A hand plasma torch has to hang beside a robot's tool axis, and I need the piece that holds it there. Measure from the underside of the holder that it hangs from, and outward from the tool axis. The holder offers two M5 screws from above, 37 mm out and 10 mm to either side, with 11 mm of each reaching through. Its edge is 57 mm out. Two things already stand below its underside: the head of an M6 screw, which reaches 29.5 mm out, and a lid, whose edge lies 21.6 mm to one side.

The torch's grip is Ø34 with its axis 72 mm out, and its back is flat at 57 mm. A hose clamp 22 mm wide goes round grip and arm, centred 89 mm down. The torch weighs 430 g, and people bump it with up to 100 N at the clamp, from any side. The torch must be quick to change. We build 3,000 a year.

An L does the job: a foot under the holder and a stem down the torch's flat back. I mill it from 6061-T6 flat bar in two set-ups. A bent strip would be cheaper, but has no depth for threads.

The foot is 16 mm thick, enough for M5 threads 12.2 mm deep, and runs from 31 to 57 mm out. So it clears the M6 head by 1.5 mm, and the lid by 2.6 mm. The worst knock is toward the tool axis. Then the foot pivots on its inner edge, only 6 mm from the screws, and each sees 8.9 Nm / 6 mm / 2 = 0.74 kN, which an M5 holds.

The stem is 9 mm thick and reaches 102 mm down, so it passes the clamp's lower edge by 2 mm. It is 38 mm wide at the root, where 100 N gives 14 MPa, and narrows to 22 mm so that the clamp wraps closely round the grip. The inner corner has a 3 mm radius. It is tumbled and anodised.

CAD program (CadQuery, mm):

```python
"""Torch arm."""

import cadquery as cq

PITCH = {2.5: 0.45, 3: 0.5, 4: 0.7, 5: 0.8, 6: 1, 8: 1.25}
ARM_X, ARM_FOOT, ARM_L, ARM_HALF, ARM_SCREW = (31, 48, 57), 16, 102, (19, 11), (37, 10)


def tapped(d, thread):
    """A drilled hole, down from the origin. d is the thread's size and thread its depth."""
    core = d - PITCH[d]
    depth = thread + 2 * PITCH[d]
    return (
        cq.Workplane("XZ")
        .polyline([(0, 0.5), (d / 2, 0.5), (d / 2, -thread), (core / 2, -thread),
                   (core / 2, -depth), (0, -depth - 0.3 * core)])
        .close()
        .revolve(360, (0, 0, 0), (0, 1, 0))
    )


ARM_OUTLINE = [(-ARM_HALF[0], 0), (-ARM_HALF[0], -ARM_FOOT - 4), (-ARM_HALF[1], -55), (-ARM_HALF[1], -ARM_L),
               (ARM_HALF[1], -ARM_L), (ARM_HALF[1], -55), (ARM_HALF[0], -ARM_FOOT - 4), (ARM_HALF[0], 0)]
ARM_ROOT_R = 3

arm = (
    cq.Workplane("YZ", origin=(ARM_X[0], 0, 0))
    .polyline(ARM_OUTLINE)
    .close()
    .extrude(ARM_X[2] - ARM_X[0])
)
for z, radius in ((-ARM_FOOT - 4, 10), (-55, 20), (-ARM_L, 3)):
    arm = arm.edges("|X").filter(lambda e: abs(e.Center().z - z) < 0.01).fillet(radius)

# the space behind the arm, below its foot
space = (
    cq.Workplane("XZ")
    .polyline([(0, -ARM_FOOT), (ARM_X[1], -ARM_FOOT), (ARM_X[1], -ARM_L - 1), (0, -ARM_L - 1)])
    .close()
    .extrude(ARM_HALF[0] + 1, both=True)
    .edges("|Y and >X and >Z")
    .fillet(ARM_ROOT_R)
)
arm = arm.cut(space)

screw_hole = tapped(5, 12.2)
for side in (1, -1):
    arm = arm.cut(screw_hole.translate((ARM_SCREW[0], side * ARM_SCREW[1], 0)))

result = arm
```
